The brand mark of a small model-aircraft servo goes on one long side of its case.

- Surface: flat ABS wall, 23 mm long and 16.3 mm high, with rounded vertical corners of 0.8 mm.
- Printed mark: at least 14 x 8 mm, and readable on the bench.
- The case is 12 mm wide and slides into a pocket of 12.5 mm, so the mark may add no more than 0.2 mm and must not catch.
- Handled with greasy fingers, used in dry weather.
- 200,000 a year, added by hand or by machine after the servo is tested.

A printed film can be added after the test, so only good servos carry the mark. PET takes print well and isn't harmed by grease. At 0.1 mm thick it brings the 12 mm case to about 12.1 mm, which still slides into the pocket.

The outline is 16.4 x 9.8 mm. That leaves a margin of about 1 mm round a 14 x 8 mm mark, for drift between print and cut, and keeps the film on the flat part of the wall, well away from the rounded ends. The corners have a radius of 0.5 mm, since a sharp one would be the first to lift as the case slides in. A plain rectangle die-cuts from the roll in one stroke.

CAD program (CadQuery, mm):

```python
"""Side label."""

import cadquery as cq

FILM = 0.1
LABEL_R = 0.5
SIDE_LABEL = (16.4, 9.8)

result = (
    cq.Workplane("XY")
    .rect(*SIDE_LABEL)
    .extrude(FILM)
    .edges("|Z")
    .fillet(LABEL_R)
)
```
